- This ring is the outer race of a reducer's output bearing and the piece that the customer's output bolts pull on.
- Datum: its rear face, against a flexible gear's rim.
- Rollers: 60, each 2.5 × 2.4 mm, axes crossed at 90°, on a 64.5 mm circle 4.3 mm in front of the datum; up to 90 N each.
- Inner ring: 64 mm outside at the rollers, 65 mm from 7.4 mm forward.
- Rubber seal: heel 68.85 mm outside and 3.0 mm high, to be squeezed about 10%, with its rear support at 7.7 mm.
- Output: 80 mm pilot bore; twelve M3 bolts on a 74 mm circle carry 69 N m.
- Rim: four M2 × 6 screws at 45° and two 3 × 8 mm dowels at 15° and 195°, same circle; a 67 × 1 O-ring between the faces.
- Hardened parts can only be ground. 3,000 needed yearly.

Rollers at 90 N on short line contacts call for a hard track, so the ring is 100Cr6. It is forged, turned with grinding stock, drilled and tapped while soft. The raceway is then hardened and ground, and the ring blackened.

A 90° V-groove takes both roller directions in one row. Its relief ends at 33.95 mm radius and the M3 threads begin at 35.5, which leaves 1.55 mm of steel. The groove is unbroken; a loading hole here would come out through the pilot surface.

The ring is 11.2 mm high. In front of the rollers the bore opens to 66 mm, 0.5 mm clear of the inner ring, and a groove 2.7 mm wide grips the seal. The M3 threads run right through. In the rear face a groove 0.8 mm deep squeezes the O-ring by 20%, and the dowels sit in blind holes with 6 mm of fit.

CAD program (CadQuery, mm):

```python
"""Outer ring. Outer race of the main bearing; the host bolts it and the flexspline to its output.

The ring's rear face, the datum, is at z = 2.8 (RIM_H); z = 0 is the rear of the flexible gear's rim, and z rises to the front.
"""

from math import radians, sqrt, tan
import cadquery as cq

BODY_D = 80
EDGE = 0.3  # chamfer on edges and lead-ins
FINE_EDGE = 0.2  # chamfer on low steps and small holes
LEAD_SLOPE = tan(radians(30))  # of the longer lead-ins
DRILL_POINT = 140
PITCH = {2: 0.4, 2.5: 0.45, 3: 0.5}  # ISO 261, coarse
RING_PCD, RING_BOLTS = 74, 12
RING_THREAD = 3
RIM_H = 2.8
RIM_SCREWS, RIM_SCREW_ANGLE = 4, 45
RIM_THREAD = 2
RIM_DOWELS, RIM_DOWEL_ANGLE = 2, 15  # they centre the rim on the outer ring
RIM_DOWEL_D = 3
OUTER_BORE, OUTER_TOP = 66, 14
INNER_D = 65
ROLLER_D = 2.5
RACE_R, RACE_Z = 32.25, 7.1  # leaves 1.5 of steel or more between the raceways and every tapped hole
RING_GAP = (OUTER_BORE - INNER_D) / 2
INNER_LAND_R, OUTER_LAND_R = RACE_R - RING_GAP / 2, RACE_R + RING_GAP / 2
RAMP_Z = 9.3  # both rings widen here, and the inner one's ramp leads the seal's lip on
RAMP_TOP = RAMP_Z + (INNER_D / 2 - INNER_LAND_R) / LEAD_SLOPE
VEE = ROLLER_D / sqrt(2)  # from a roller's centre to the apex of either groove
RELIEF_W, RELIEF_FLOOR = 0.6, 1.7  # wheel relief, its floor from a roller's centre
REAM_STOCK = 0.2
RIM_TAP_DEPTH, RIM_HOLE_DEPTH = 4, 5
DOWEL_SEAT_DEPTH, DOWEL_HOLE_DEPTH = 6, 6.5  # of the rim's dowels in the outer ring
SEAL_D, SEAL_Z, SEAL_W = 68.8, 10.5, 2.7  # groove in the outer ring
ORING_BORE = 67
ORING_GROOVE_W, ORING_GROOVE_DEPTH = 1.3, 0.8  # 20% squeeze


def raceway(land_r, way):
    """Points of a 90 degree V-groove with its relief, rising in z; way is 1 in the outer ring and -1 in the inner."""
    mouth, half = VEE - way * (land_r - RACE_R), RELIEF_W / 2
    flank_end, floor = RACE_R + way * (VEE - half), RACE_R + way * RELIEF_FLOOR
    lower = [(land_r, -mouth), (flank_end, -half), (floor, -half)]
    return [(r, RACE_Z + z) for r, z in lower] + [(r, RACE_Z - z) for r, z in reversed(lower)]


def blind_hole(d, depth, drill_d, drill_depth):
    """A tapped or drilled hole with a chamfered mouth, over its drilled end; it goes down from z = 0."""
    point = drill_d / 2 / tan(radians(DRILL_POINT / 2))
    section = [
        (0, 0), (d / 2 + FINE_EDGE, 0), (d / 2, -FINE_EDGE), (d / 2, -depth),
        (drill_d / 2, -depth), (drill_d / 2, -drill_depth), (0, -drill_depth - point),
    ]
    return cq.Workplane("XZ").polyline(section).close().revolve(360, (0, 0), (0, 1)).val()


def outer_ring_section():
    r, bore, land = BODY_D / 2, OUTER_BORE / 2, OUTER_LAND_R
    return [
        (land, RIM_H + EDGE), *raceway(land, 1), (land, RAMP_Z), (bore, RAMP_TOP),
        (bore, SEAL_Z), (SEAL_D / 2, SEAL_Z), (SEAL_D / 2, SEAL_Z + SEAL_W), (bore, SEAL_Z + SEAL_W),
        (bore, OUTER_TOP - FINE_EDGE), (bore + FINE_EDGE, OUTER_TOP), (r - EDGE, OUTER_TOP), (r, OUTER_TOP - EDGE),
        (r, RIM_H + FINE_EDGE), (r - FINE_EDGE, RIM_H), (land + EDGE, RIM_H),
    ]


front = cq.Workplane("XY", origin=(0, 0, OUTER_TOP))
rear = cq.Workplane(cq.Plane(origin=(0, 0, RIM_H), xDir=(1, 0, 0), normal=(0, 0, -1)))

ring = (
    cq.Workplane("XZ")
    .polyline(outer_ring_section())
    .close()
    .revolve(360, (0, 0), (0, 1))
    .copyWorkplane(front)
    .polarArray(RING_PCD / 2, 0, 360, RING_BOLTS)
    .cskHole(RING_THREAD, RING_THREAD + 2 * FINE_EDGE, 90, OUTER_TOP)
)

# O-ring groove
ring = ring.cut(
    cq.Workplane("XY", origin=(0, 0, RIM_H))
    .circle(ORING_BORE / 2 + ORING_GROOVE_W)
    .circle(ORING_BORE / 2)
    .extrude(ORING_GROOVE_DEPTH)
)

rim_screw_hole = blind_hole(RIM_THREAD, RIM_TAP_DEPTH, RIM_THREAD - PITCH[RIM_THREAD], RIM_HOLE_DEPTH)
dowel_hole = blind_hole(RIM_DOWEL_D, DOWEL_SEAT_DEPTH, RIM_DOWEL_D - REAM_STOCK, DOWEL_HOLE_DEPTH)
ring = (
    ring
    .cut(
        rear.polarArray(RING_PCD / 2, RIM_SCREW_ANGLE, 360, RIM_SCREWS)
        .eachpoint(lambda loc: rim_screw_hole.moved(loc), useLocalCoordinates=True)
    )
    .cut(
        rear.polarArray(RING_PCD / 2, -RIM_DOWEL_ANGLE, 360, RIM_DOWELS)
        .eachpoint(lambda loc: dowel_hole.moved(loc), useLocalCoordinates=True)
    )
    .copyWorkplane(rear)
    .polarArray(RING_PCD / 2, 0, 360, RING_BOLTS)
    .cskHole(RING_THREAD, RING_THREAD + 2 * FINE_EDGE, 90, EDGE)
)

result = ring
```
